Fixed outer shell of a one-unit rack splice box; a drawer slides in it.

- Datum: centre x = 0, rack ears' front y = 0, underside z = 0.
- Ears lie against the sides at x = ±217, with M4 screws at (y, z) = (25, 30) and (86, 17).
- Drawer: 431 wide, underside z = 1.7, side rims up to z = 11.7, travel 220 forward. Right out, its rims end at y = 40.5.
- Drawer's rear wall: 412 wide, top z = 36.5, front face y = 223.2 when shut. It must stop the drawer when open.
- Front panel: rear face y = 2.2 when shut, its stop. Its top flange reaches y = 11, underside z = 42.4; dust must not fall in behind it.
- Push fasteners, 7 mm, at x = ±206.5, z = 23.5.
- 50 N on the open front: 180 N up and 210 N down each side, nearly double if at one end.
- Mass 1.2 kg at most. Coated surfaces, 70 µm a coat.
- 4,000 a year, on standard sheet tools.

The drawer has its own floor, so the shell needs only a roof, two sides and two 15 mm lips. In 1.0 mm DC01 steel that is about 1.05 kg; a full floor would add 0.76 kg. It is turret-punched, folded with 1 mm inside radii, and powder coated.

Front tabs, 1 mm thick at y = 2.2, stop the panel in front and the wall behind, which they overlap by 5.5 mm each side.

A guide 52 long is lanced from each side, 0.7 above the rim. Four coats leave 0.42, so the drawer slides but can't tip far. The guides' strength is to be tested; a load at one end of the front may bend them.

The roof's front edge dips 30° under the panel's flange and ends in a level lip, 4 mm long, that holds the dust. From a plain slope, dust would slide off and fall behind the panel. The lip ends 1.4 mm short of the panel and clears the drawer's wall by 2.1 mm. The edge is 430 wide, which is the panel's width and all the flat between the roof's side bends; at 400, a gap of 4 by 17 mm would stand open at each end. The 2 mm still open at each end lie beside the panel, not behind it. A 5.5 mm flange stiffens its rear edge and clears the drawer's wall by 1.6 mm. Holes of 5.4 mm take M4 clinch nuts.

The model, in CadQuery:

```python
"""Housing."""

from math import cos, radians, sin, tan
import cadquery as cq

HEIGHT = 43.6
EAR_SCREWS = [(25, 30, 15), (86, 17, 19)]  # y, z, and the length of the ear's slot ahead of the screw, not used here
CLINCH_D = 5.4
PANEL_T = 1.2
PANEL_Y = 1
PANEL_BACK = PANEL_Y + PANEL_T
FIX_X = 206.5
LATCH_Z, LATCH_D = 23.5, 7  # open holes, for push fasteners that the installer may fit
T = 1
BODY_W, BODY_Z, BODY_FRONT, BODY_REAR, ROOF_FRONT = 434, 0.7, 4.5, 244, 15
LIP_W = 15
REAR_FLANGE, REAR_FLANGE_W = 5.5, 426  # stiffens the roof
TAB_X, TAB_Z = 200.5, (16, 35.5)  # the front tabs stop the drawer both ways
NOSE_W, NOSE_Y, NOSE_L, NOSE_ANGLE = 430, 14.5, 8, 30  # the roof's front edge dips under the panel's flange
NOSE_LIP = 4  # level, so that it holds the dust that slides down the nose
GUIDE_W, GUIDE_L, GUIDE_Y = 52, 5.5, 38  # a lanced guide over each of the drawer's rims
GUIDE_PLAY = 0.7
DRAWER_Z = BODY_Z + T
RIM_H = 10
GUIDE_Z = DRAWER_Z + RIM_H + GUIDE_PLAY + T / 2


def round_bend(sheet, outside, inside):
    """Round a sharp fold, given the middles of its outer and inner edges."""
    sheet = sheet.edges(cq.selectors.NearestToPointSelector(outside)).fillet(2 * T)
    return sheet.edges(cq.selectors.NearestToPointSelector(inside)).fillet(T)


side, roof = (BODY_W - T) / 2, HEIGHT - T / 2
body_l, body_h = BODY_REAR - BODY_FRONT, HEIGHT - BODY_Z

# Roof, sides and lips, cut back at the front for the panel's flange
inner = (
    cq.Workplane("XY", origin=(0, BODY_FRONT, BODY_Z + T))
    .box(BODY_W - 2 * T, body_l, body_h - 2 * T, centered=(True, False, False))
    .edges("|Y")
    .fillet(T)
)
opening = cq.Workplane("XY", origin=(0, BODY_FRONT, BODY_Z)).box(
    BODY_W - 2 * LIP_W, body_l, 2 * T, centered=(True, False, False)
)
front = cq.Workplane("XY", origin=(0, 0, TAB_Z[1])).box(
    BODY_W, ROOF_FRONT, HEIGHT, centered=(True, False, False)
)
housing = (
    cq.Workplane("XY", origin=(0, BODY_FRONT, BODY_Z))
    .box(BODY_W, body_l, body_h, centered=(True, False, False))
    .edges("|Y")
    .fillet(2 * T)
    .cut(inner)
    .cut(opening)
    .cut(front)
)

# Nose and rear flange
c, s = cos(radians(NOSE_ANGLE)), sin(radians(NOSE_ANGLE))
fold_y, fold_z = NOSE_Y - NOSE_L * c, roof - NOSE_L * s  # where the lip begins
miter = T / 2 * tan(radians(NOSE_ANGLE / 2))
nose = (
    cq.Workplane("YZ")
    .polyline([
        (ROOF_FRONT, HEIGHT),
        (NOSE_Y - miter, HEIGHT),
        (fold_y - miter, fold_z + T / 2),
        (fold_y - NOSE_LIP, fold_z + T / 2),
        (fold_y - NOSE_LIP, fold_z - T / 2),
        (fold_y + miter, fold_z - T / 2),
        (NOSE_Y + miter, HEIGHT - T),
        (ROOF_FRONT, HEIGHT - T),
    ])
    .close()
    .extrude(NOSE_W / 2, both=True)
)
nose = round_bend(nose, (0, NOSE_Y - miter, HEIGHT), (0, NOSE_Y + miter, HEIGHT - T))
nose = round_bend(nose, (0, fold_y + miter, fold_z - T / 2), (0, fold_y - miter, fold_z + T / 2))

rear = BODY_REAR + 2 * T
flange = (
    cq.Workplane("YZ")
    .polyline([
        (BODY_REAR - T, HEIGHT),
        (rear, HEIGHT),
        (rear, HEIGHT - REAR_FLANGE),
        (rear - T, HEIGHT - REAR_FLANGE),
        (rear - T, HEIGHT - T),
        (BODY_REAR - T, HEIGHT - T),
    ])
    .close()
    .extrude(REAR_FLANGE_W / 2, both=True)
)
flange = round_bend(flange, (0, rear, HEIGHT), (0, rear - T, HEIGHT - T))
housing = housing.union(nose).union(flange)

# Front tabs, with the holes for push fasteners
tab = (
    cq.Workplane("XY", origin=(0, 0, TAB_Z[0]))
    .polyline([
        (BODY_W / 2, BODY_FRONT),
        (BODY_W / 2, PANEL_BACK),
        (TAB_X, PANEL_BACK),
        (TAB_X, PANEL_BACK + T),
        (BODY_W / 2 - T, PANEL_BACK + T),
        (BODY_W / 2 - T, BODY_FRONT),
    ])
    .close()
    .extrude(TAB_Z[1] - TAB_Z[0])
)
tab_middle = sum(TAB_Z) / 2
tab = round_bend(
    tab,
    (BODY_W / 2, PANEL_BACK, tab_middle),
    (BODY_W / 2 - T, PANEL_BACK + T, tab_middle),
)
latch_holes = (
    cq.Workplane("XZ")
    .pushPoints([(-FIX_X, LATCH_Z), (FIX_X, LATCH_Z)])
    .circle(LATCH_D / 2)
    .extrude(-BODY_FRONT)
)
housing = housing.union(tab).union(tab.mirror("YZ")).cut(latch_holes)

# Clinch nut holes and lanced guides
clinch_holes = (
    cq.Workplane("YZ")
    .pushPoints([(y, z) for y, z, _ in EAR_SCREWS])
    .circle(CLINCH_D / 2)
    .extrude(BODY_W, both=True)
)
guide_windows = (
    cq.Workplane("YZ")
    .center(GUIDE_Y, GUIDE_Z + GUIDE_L / 2)
    .rect(GUIDE_W, GUIDE_L)
    .extrude(BODY_W, both=True)
)
guide = cq.Workplane("XY", origin=(side - GUIDE_L / 2, GUIDE_Y, GUIDE_Z)).box(GUIDE_L, GUIDE_W, T)
housing = housing.cut(clinch_holes).cut(guide_windows).union(guide).union(guide.mirror("YZ"))

result = housing
```
